Each rear wheel of a small robot car sits on a gear motor that hangs below a flat deck. This bracket joins the two. Datum: the deck's underside, the gearbox's upright inner face, and the line of the motor's fixing holes.

- Gearbox: two 3.1 mm through holes on that line, 3.25 and 20.75 mm below the deck. A 4 mm locating peg stands out 2 mm, 12 mm down and 9.5 mm toward the axle.
- Deck: 3.2 mm holes 8 mm inboard of the gearbox face, 8 mm to each side of the line.
- Load: 18.5 N upward at the wheel, 35 mm outboard of the gearbox face and 20.5 mm along from the line.
- Left and right motors are mirrored; one pattern should serve both.
- Indoor use, handled by children. 4,000 a year.

The upper motor hole decides the shape. It lies only 3.25 mm under the deck, where a plain angle would have its bend.

So the foot is split in two, 9.2 mm apart, and the hole sits in a flat tongue 6.2 mm wide between them. Relief slots 1.5 mm wide free the tongue while the feet are bent, and the gap leaves room for an M3 nut.

I use 1.5 mm S235 steel, laser cut, bent on a brake and zinc plated against rust. The wheel's force acts 36 mm from the middle of the sheet: 18.5 x 36 = 666 N mm. Two feet of 8.4 mm give 6.3 mm³, so the average stress is 106 MPa. Yield is 235, which leaves room for the feet to share the load unevenly.

A 4.5 mm peg hole on each side of the centre line lets the same part fit either motor. The outer corners have a 2 mm radius for children's fingers.

The part in FreeCAD (millimetres):

```python
"""Motor angle."""

import math

import FreeCAD as App
import Part
from FreeCAD import Vector

SIDES = (-1, 1)  # the two signs of a symmetrical pair
M3_HOLE = 3.2
WHEEL_D = 66
AXLE_Z = WHEEL_D / 2
DECK_Z = 45
PEG_X = -11
PEG_HOLE = 4.5
MOUNT_X, MOUNT_PITCH = -20.5, 17.5
ANGLE_T, ANGLE_BEND_R = 1.5, 1.5
ANGLE_W, ANGLE_H, ANGLE_FOOT, ANGLE_CORNER_R = 26, 25.5, 12, 2
TONGUE_W, TONGUE_GAP, RELIEF_W, RELIEF_DEPTH = 6.2, 0.3, 1.5, 4.5
FOOT_HOLE_X, FOOT_HOLE_PITCH = 8, 16
ANGLE_HOLES = [(0, AXLE_Z - DECK_Z + s * MOUNT_PITCH / 2, M3_HOLE) for s in SIDES] + [(s * (PEG_X - MOUNT_X), AXLE_Z - DECK_Z, PEG_HOLE) for s in SIDES]

bend = ANGLE_BEND_R + ANGLE_T  # outer radius, about the same centre as the inner one


def section_point(x, z):
    return Vector(x, -ANGLE_W / 2, z)


def bend_middle(radius):
    return section_point(bend - radius * math.sqrt(0.5), -bend + radius * math.sqrt(0.5))


outer_low, outer_end = section_point(0, -bend), section_point(bend, 0)
inner_low, inner_end = section_point(ANGLE_T, -bend), section_point(bend, -ANGLE_T)
section = Part.Wire([
    Part.Arc(outer_low, bend_middle(bend), outer_end).toShape(),
    Part.makeLine(outer_end, section_point(ANGLE_FOOT, 0)),
    Part.makeLine(section_point(ANGLE_FOOT, 0), section_point(ANGLE_FOOT, -ANGLE_T)),
    Part.makeLine(section_point(ANGLE_FOOT, -ANGLE_T), inner_end),
    Part.Arc(inner_end, bend_middle(ANGLE_BEND_R), inner_low).toShape(),
    Part.makeLine(inner_low, section_point(ANGLE_T, -ANGLE_H)),
    Part.makeLine(section_point(ANGLE_T, -ANGLE_H), section_point(0, -ANGLE_H)),
    Part.makeLine(section_point(0, -ANGLE_H), outer_low),
])
angle = Part.Face(section).extrude(Vector(0, ANGLE_W, 0))

# the short edges across the sheet, at the ends of both legs
across = [e for e in angle.Edges if abs(e.Length - ANGLE_T) < 1e-6]
angle = angle.makeFillet(ANGLE_CORNER_R, across)

# the two feet leave room for the upper nut
y_in = TONGUE_W / 2
y_mid = y_in + RELIEF_W / 2
y_out = y_in + RELIEF_W
z_round = -RELIEF_DEPTH + RELIEF_W / 2
relief = Part.Wire([
    Part.makeLine(Vector(0, -y_out, bend), Vector(0, -y_out, z_round)),
    Part.Arc(Vector(0, -y_out, z_round), Vector(0, -y_mid, -RELIEF_DEPTH), Vector(0, -y_in, z_round)).toShape(),
    Part.makeLine(Vector(0, -y_in, z_round), Vector(0, -y_in, -bend)),
    Part.makeLine(Vector(0, -y_in, -bend), Vector(0, y_in, -bend)),
    Part.makeLine(Vector(0, y_in, -bend), Vector(0, y_in, z_round)),
    Part.Arc(Vector(0, y_in, z_round), Vector(0, y_mid, -RELIEF_DEPTH), Vector(0, y_out, z_round)).toShape(),
    Part.makeLine(Vector(0, y_out, z_round), Vector(0, y_out, bend)),
    Part.makeLine(Vector(0, y_out, bend), Vector(0, -y_out, bend)),
])
angle = angle.cut(Part.Face(relief).extrude(Vector(ANGLE_FOOT, 0, 0)))

tongue = Part.makeBox(ANGLE_T, TONGUE_W, RELIEF_DEPTH, Vector(0, -TONGUE_W / 2, -TONGUE_GAP - RELIEF_DEPTH))
angle = angle.fuse(tongue).removeSplitter()

# screws and peg of a TT gear motor, on either hand
for y, z, diameter in ANGLE_HOLES:
    angle = angle.cut(Part.makeCylinder(diameter / 2, ANGLE_T, Vector(0, y, z), Vector(1, 0, 0)))
for s in SIDES:
    angle = angle.cut(Part.makeCylinder(M3_HOLE / 2, ANGLE_T, Vector(FOOT_HOLE_X, s * FOOT_HOLE_PITCH / 2, -ANGLE_T)))

result = angle.removeSplitter()
Part.show(result)
```
